- Holds an upright oil damper beside a steel frame plate in a circuit breaker.
- Datum: the damper's axis. The plate's outer face is 13.5 mm from it.
- The damper's body is threaded M20 x 1.5 over most of its length.
- It is set for height by turning it from below, and must then be locked with a tool that comes from the side away from the plate.
- Every closing pushes the damper down with up to 5 kN; 10,000 closings.
- Setting must be repeatable in service without wearing out the lock.
- Indoor air. 1,000 a year.

The damper already has a thread, so the holder is a nut that can be pinched. It is a 12 mm plate of S355, 40 x 28.5 mm, laser cut and welded on edge to the frame plate. Twelve millimetres give eight turns of thread for the 5 kN.

The load hangs 13.5 mm off the plate, which makes 67.5 N m. Across the 12 mm thickness that is 5.6 kN along each 40 mm weld, or 140 N per mm.

A slit 2 mm wide runs from the bore to one end. An M6 screw crosses it 18 mm from the axis: clearance in the outer jaw, thread in the inner one, so the key comes from outside. Pinching takes up the thread's play and locks the damper at any height, with no nut to turn it out of its setting. The inner jaw is the welded one, and the outer jaw stays free to close.

Welding would distort a finished thread, so it is cut afterwards, with a shim in the slit.

CAD program (FreeCAD, mm):

```python
"""Damper clamp. Welded on edge to the frame plate; a screw across the slit locks the damper in its thread M20 x 1.5."""

import FreeCAD as App
import Part
from FreeCAD import Vector

CLEAR = {3: 3.4, 4: 4.5, 5: 5.5, 6: 6.6, 8: 9, 10: 11, 12: 13.5}
PLATE_T = 5
RIGHT = 77.5
RIGHT_OUT = RIGHT + PLATE_T
BRAKE_Y = 96
CLAMP_T = 12
CLAMP_R = 15
CLAMP_SCREW_X = 18
CLAMP_SLIT = 2


def patch(x0, x1, y0, y1):
    return Part.makeBox(x1 - x0, y1 - y0, CLAMP_T, Vector(x0, y0, 0))


def corners(shape, *points):
    return [
        e
        for e in shape.Edges
        if any(e.CenterOfMass.distanceToPoint(Vector(x, y, CLAMP_T / 2)) < 0.01 for x, y in points)
    ]


bore = 20

clamp = patch(-CLAMP_R, CLAMP_SCREW_X + 7, RIGHT_OUT - BRAKE_Y, CLAMP_R)
clamp = clamp.makeFillet(12, corners(clamp, (-CLAMP_R, CLAMP_R)))
clamp = clamp.cut(Part.makeCylinder(bore / 2, CLAMP_T))
clamp = clamp.cut(patch(0, 2 * CLAMP_SCREW_X, -CLAMP_SLIT / 2, CLAMP_SLIT / 2))
for d, way in ((CLEAR[6], 1), (6, -1)):
    clamp = clamp.cut(
        Part.makeCylinder(d / 2, CLAMP_R, Vector(CLAMP_SCREW_X, 0, CLAMP_T / 2), Vector(0, way, 0))
    )

result = clamp
Part.show(result)
```
